In an exoskeleton's joint drive the inner ring of a crossed roller bearing has to be held tight on the output flange, against a tilting moment of up to 91 N m: at the hip the thigh's cuff pushes with 700 N, 130 mm beside the bearing's middle. Counted from the drive's output face, the ring lies from 8 to 21 mm, with a 60 mm bore and a 72 mm outside; the flange fills that bore up to a step at 16.7 mm, which has eight M3 threads on a 52 mm circle, and a 40 mm boss rises from the step. The outer ring, from 74 mm across, turns past it, and the thin wall of a flexing gear cup begins at 23.6 mm and must not be touched; make 200 a year.

There are only 2.6 mm between the bearing's face and the gear cup, so the clamp has to be a thin lip with its screws sunk. I make a ring with a 59.96 mm spigot, 4 mm long, that centres in the bearing's bore, and a lip 66 mm across and 2 mm thick that presses on the ring's face. The lip stays well inside the moving outer ring, and 0.6 mm is left to the cup.

The spigot ends 0.3 mm above the flange's step, so the screws pull on the bearing and never bottom out. Eight M3 at about 2 kN put some 85 N/mm on the lip, while 91 N m of tilt adds about 29. Bent over 1.5 mm, the lip sees roughly 257 MPa, which suits heat-treated 42CrMo4.

The 42 mm bore clears the boss by 1 mm. Countersunk heads lie just under the face. Spigot and lip are turned in one chucking so that they run true, and the holes are drilled afterwards.

The model, in CadQuery:

```python
"""Clamp disc. A ring that stands in the output bearing's bore, and clamps its inner ring by a short lip."""

import cadquery as cq

LEAD = 0.5
PILOT_PLAY = 0.04
CLEAR = {2.5: 2.9, 3: 3.4, 4: 4.5, 5: 5.5, 6: 6.6, 8: 8.4}
SUNK = {3: 6.8, 4: 9.1, 5: 11.3, 6: 13.5}  # countersinks
ROLLER_D, ROLLER_Z = (60, 90), (8, 21)  # crossed roller ring 6013
DISC_D, DISC_Z, DISC_SCREW_R = (42, 66), (17, 23), 26

result = (
    cq.Workplane("XY", origin=(0, 0, DISC_Z[0]))
    .circle((ROLLER_D[0] - PILOT_PLAY) / 2)
    .extrude(ROLLER_Z[1] - DISC_Z[0])
    .faces(">Z")
    .workplane()
    .circle(DISC_D[1] / 2)
    .extrude(DISC_Z[1] - ROLLER_Z[1])
    .faces(">Z")
    .edges()
    .chamfer(0.3)
    .faces(">Z")
    .workplane()
    .hole(DISC_D[0])
    .faces("<Z")
    .edges()
    .chamfer(LEAD)
    .faces(">Z")
    .workplane(origin=(0, 0, DISC_Z[1]))
    .polarArray(DISC_SCREW_R, 0, 360, 8)
    .cskHole(CLEAR[3], SUNK[3], 90)
)
```
